This pawl pushes a ratchet wheel round to charge a breaker's springs. It rides on a carrier that swings 51° and back, four times for each charge, and clicks over the teeth on its return.

The datum is its stud, 7.92 mm in diameter, with 8.4 mm between the carrier and the retaining clip. The wheel's centre is 48 mm straight below. The wheel is 7.8 mm wide, with teeth every 15°, tips at 34 mm radius, roots at 28 mm and radial faces. The face to be pushed stands 42° ahead of the stud, seen from the wheel's centre.

The wheel needs up to 23 N m. The pawl mustn't jump out under load, nor jam its nose into a root. A 7 mm coil spring keeps it down; its fixed end is 15 mm ahead of the stud and 15.5 mm above it. With the nose lifted onto a tooth's tip, the spring should be 14 mm long, and gives 5 N. Supply 1,000 a year.

A pawl that pushes can be thrown out by its own load, so I checked the line of force first. The nose has a radial face to match the tooth and meets it at about 32.4 mm radius. The reaction, 23 / 0.0324 = 710 N, passes 3.3 mm from the stud, on the side that draws the nose in. The spring only has to bring the pawl down after each tooth.

Its depth is set by the belly, which rests on the tip of the tooth behind. The nose stops at 30.8 mm radius, 2.8 mm clear of the root, and overlaps the face by 3.2 mm.

The pawl is 8 mm thick, which covers the wheel's width and leaves 0.4 mm of play on the stud. At least 3.3 mm of metal surrounds the 8 mm hole. A flat on the back seats the spring.

Nose and belly rub at every stroke, so it is case-hardened 16MnCr5. The profile is milled, and the hole ground after hardening.

The part in CadQuery (millimetres):

```python
"""Pawl. The wheel's centre lies straight below its pivot; its belly rests on the tooth behind the one that it pushes."""

import math
import cadquery as cq

TEETH = 24
RATCHET_R = (28, 34)
RATCHET_T = 8
PAWL_TIP = 30.8
PAWL_R = 48
PAWL_LEAD = 42
PAWL_SEAT = (15, 18.5)
SMALL_SPRING = 14


def polar(centre, radius, angle):
    return centre[0] + radius * math.cos(math.radians(angle)), centre[1] + radius * math.sin(math.radians(angle))


def heading(a, b):
    return math.degrees(math.atan2(b[1] - a[1], b[0] - a[0]))


def knee(a, from_a, b, from_b, side):
    """Where two links from a and b meet: left of the line from a to b if side is 1."""
    span = math.dist(a, b)
    return polar(a, from_a, heading(a, b) + side * math.degrees(math.acos((from_a**2 + span**2 - from_b**2) / (2 * from_a * span))))


def carried(pivot, angle, point):
    """A point of a lever that stands at that angle on its pivot."""
    return polar(pivot, math.hypot(*point), angle + heading((0, 0), point))


O = (0, 0)

PAWL_WHEEL, PAWL_FACE = (0, -PAWL_R), 90.1 - PAWL_LEAD
PAWL_NOSE = polar(PAWL_WHEEL, PAWL_TIP, PAWL_FACE)
PAWL_LIFT = heading(O, knee(O, math.hypot(*PAWL_NOSE), PAWL_WHEEL, RATCHET_R[1] + 0.05, 1)) - heading(O, PAWL_NOSE)

back = [carried(O, -PAWL_LIFT, (u, PAWL_SEAT[1] - SMALL_SPRING - 3)) for u in (22, 7.5)]
tip, crest = PAWL_NOSE, polar(PAWL_WHEEL, RATCHET_R[1] + 0.03, PAWL_FACE + 360 / TEETH - 1.1)

# corners (y, z, radius)
corners = [
    (-7.5, 7.5, 7.5),
    (-7.5, -9, 7.5),
    (*polar(crest, 5, heading(tip, crest)), 3.5),
    (*tip, 0),
    (*polar(PAWL_WHEEL, RATCHET_R[1] + 4, PAWL_FACE), 0),
    (*back[0], 2),
    (*back[1], 3),
    (5, 7.5, 3),
]

part = (
    cq.Workplane("YZ")
    .polyline([(y, z) for y, z, _ in corners])
    .close()
    .moveTo(*O)
    .circle(8 / 2)
    .extrude(RATCHET_T)
)
for y, z, radius in corners:
    if radius:
        part = part.edges("|X").edges(cq.selectors.NearestToPointSelector((RATCHET_T / 2, y, z))).fillet(radius)

result = part
```
